The oil moat of a vibration table has painted steel walls, and operators reach over them. Their top edges need a soft cover, in four equal pieces per table, 100 a year.

- Walls: 5 mm thick, forming a square of 800 mm outside. The cover must run round the corners without a gap.
- Above: a sliding plate passes 15 mm over the walls' top edge.
- Outside, on one wall: a switch housing leaves 2.5 mm beside the wall, down to 10.5 mm below the top edge, and passes 4 mm over that edge.
- Inside, on the same wall: a pointer stands 5 mm off the wall, on a spacer that ends 12.5 mm below the top edge.
- It must stay on when wiped or leaned on.
- Splashes of mineral oil, 10 to 45 °C.

The cover has to be soft, oil-proof and thin on the outside. NBR withstands mineral oil. The section is the same all along, so the pieces are sawn from extruded strip.

It is a U, 9 mm wide and 13 mm high. The legs are 2.2 mm thick, which leaves 0.3 mm to the switch housing and 2.8 mm to the pointer. They reach 10 mm down the wall, 0.5 mm short of the housing's lower limit. The slot is 4.6 mm wide for a 5 mm wall, so the legs grip while the cement sets and afterwards.

The crown is 3 mm thick with its edges rounded to R3, for hands and sleeves. It stays 1 mm below the switch housing and 12 mm below the sliding plate.

Each piece is mitred at 45° at both ends and measures 804 mm along its outer side. The mitres meet on the walls' corners, so four identical pieces close the square.

The model, in OpenSCAD:

```openscad
// Rim trim. Extruded edge trim, mitred and cemented to the wall.

$fn = 96;

MOAT = 800;
MOAT_T = 5;
TRIM_LEG = 2;
TRIM_CROWN = 3;
TRIM_DROP = 10;
TRIM_GRIP = 0.2;

half = MOAT_T / 2 + TRIM_LEG;
eps = 0.01;

module section() {
    slot = MOAT_T - 2 * TRIM_GRIP;
    difference() {
        hull() {
            translate([-half, -TRIM_DROP])
                square([2 * half, TRIM_DROP]);
            for (s = [1, -1])
                translate([s * (half - TRIM_CROWN), 0])
                    circle(r = TRIM_CROWN);
        }
        translate([-slot / 2, -TRIM_DROP - eps])
            square([slot, TRIM_DROP + eps]);
    }
}

// Plan of the trim, with a 45 degree mitre at each end
module mitres() {
    mid = (MOAT - MOAT_T) / 2;
    w = half + 1;
    polygon([
        [-mid - w, -w],
        [mid + w, -w],
        [mid - w, w],
        [-mid + w, w]
    ]);
}

module trim() {
    intersection() {
        rotate([90, 0, 90])
            linear_extrude(height = 2 * MOAT, center = true)
                section();
        translate([0, 0, -TRIM_DROP - 1])
            linear_extrude(height = TRIM_DROP + TRIM_CROWN + 2)
                mitres();
    }
}

trim();
```
